The riser of a telescopic stand needs a fitting in its lower end that guides it and stops it at both ends of its travel. Heights are from the riser's lower end.

The riser is 28 mm outside and 25.8 mm inside, with a 6 mm hole through both walls 17 mm up. It slides in a column with a 30 mm bore. At the top of travel the fitting must catch a fixed sleeve of 28.4 mm bore and 29.8 mm outside, against a 70 N tug. At the bottom it lands on a ring between 12.3 and 14 mm radius, 6 mm below the riser's end, with 80 N on it. Nothing may stand out past the riser's outside above its lower end. It goes in on the line without tools and stays for life. 50,000 a year.

I use a plug with a rim below the tube and a spigot inside it, moulded in acetal, which slides well on steel and makes a good snap spring.

The rim is 29.6 mm across, so it has 0.2 mm a side in the column and overlaps the fixed sleeve by 0.6 mm. It is 6 mm deep. The tube's end stands on it, so a landing load passes straight through.

The 21 mm spigot has two spring arms, each with a round 5.6 mm barb for the 6 mm holes. The barbs reach 0.8 mm into the 1.1 mm wall and stay inside the tube's surface. Their upper halves are ramped to go in, and the lower halves are square to hold the tug. Each arm bends 0.8 mm over 16 mm, a strain under 2 %.

Two grooves run up through the rim to the barbs. The mould reaches through them to form the undersides, so it needs no side cores.

The model, in FreeCAD:

```python
"""Stop plug."""

import FreeCAD as App
import Part
from FreeCAD import Vector
from math import radians, tan

DRAFT = 0.6
LEAN = tan(radians(DRAFT))
OUTER_D = 32
TUBE_D = 28
OUTER_WALL = 1
INNER_WALL = 1.1
PLUG_SKIRT, PLUG_SPIGOT, PLUG_WALL, PLUG_PLAY = 6, 21, 1.6, 0.2
BARB_Z, BARB_D, BARB_OUT, ARM_W, ARM_T, ARM_SLOT = 17, 5.6, 0.8, 9, 3.4, 3
CAP_R = OUTER_D / 2 - OUTER_WALL - PLUG_PLAY
SPIGOT_R = TUBE_D / 2 - INNER_WALL - PLUG_PLAY
AXIS = Vector(0, 0, 1)


def polygon_face(points):
    return Part.Face(Part.makePolygon(points + points[:1]))


def revolved(profile):
    """Turn a closed profile of (radius, z) points about the Z axis."""
    return polygon_face([Vector(r, 0, z) for r, z in profile]).revolve(Vector(0, 0, 0), AXIS, 360)


def window_section(x, width, z):
    return Part.makePolygon([
        Vector(x, -width / 2, z), Vector(x + 4, -width / 2, z),
        Vector(x + 4, width / 2, z), Vector(x, width / 2, z), Vector(x, -width / 2, z),
    ])


def plug_windows():
    # The grooves under the two barbs
    window = Part.makeLoft([
        window_section(SPIGOT_R - 1, BARB_D + 4.2, -PLUG_SKIRT),
        window_section(SPIGOT_R - 0.6, BARB_D + 0.2, BARB_Z),
    ], True)
    return [window, window.rotated(Vector(0, 0, 0), AXIS, 180)]


def plug_barbs():
    # Round, to bear in the riser's two holes, and ramped to go in
    out, low = SPIGOT_R + PLUG_PLAY + BARB_OUT, BARB_Z - BARB_D / 2
    pin = Part.makeCylinder(BARB_D / 2, OUTER_D, Vector(-OUTER_D / 2, 0, BARB_Z), Vector(1, 0, 0))
    ring = revolved([(SPIGOT_R - 1.5, low - 1), (out, low - 1), (out, BARB_Z), (SPIGOT_R - 1.5, BARB_Z + 5)])
    return ring.common(pin)


def plug_bore():
    # Round, with a flat behind each arm
    bottom = 2 * PLUG_WALL - PLUG_SKIRT
    depth = PLUG_SPIGOT - bottom
    radius, flat = SPIGOT_R - PLUG_WALL, SPIGOT_R - ARM_T
    cone = Part.makeCone(radius - depth * LEAN, radius, depth, Vector(0, 0, bottom))
    flats = polygon_face([
        Vector(-flat + depth * LEAN, -OUTER_D / 2, bottom),
        Vector(flat - depth * LEAN, -OUTER_D / 2, bottom),
        Vector(flat, -OUTER_D / 2, PLUG_SPIGOT),
        Vector(-flat, -OUTER_D / 2, PLUG_SPIGOT),
    ]).extrude(Vector(0, OUTER_D, 0))
    return cone.common(flats)


def plug_slot(y):
    top = ARM_SLOT / 2
    bottom = top - (PLUG_SPIGOT - 1) * LEAN
    return polygon_face([
        Vector(-OUTER_D / 2, y - bottom, 1),
        Vector(-OUTER_D / 2, y + bottom, 1),
        Vector(-OUTER_D / 2, y + top, PLUG_SPIGOT),
        Vector(-OUTER_D / 2, y - top, PLUG_SPIGOT),
    ]).extrude(Vector(OUTER_D, 0, 0))


# Guides the riser, and stops it under the fixed sleeve and on the ring at the bottom
plug = revolved([
    (0, -PLUG_SKIRT), (CAP_R - 1, -PLUG_SKIRT), (CAP_R - PLUG_SKIRT * LEAN, 1 - PLUG_SKIRT), (CAP_R, 0), (SPIGOT_R, 0),
    (SPIGOT_R - PLUG_SPIGOT * LEAN, PLUG_SPIGOT), (0, PLUG_SPIGOT),
])
slots = [plug_slot(-(ARM_W + ARM_SLOT) / 2), plug_slot((ARM_W + ARM_SLOT) / 2)]

result = plug.cut(plug_bore())
for cutter in slots + plug_windows():
    result = result.cut(cutter)
result = result.fuse(plug_barbs()).removeSplitter()
Part.show(result)
```
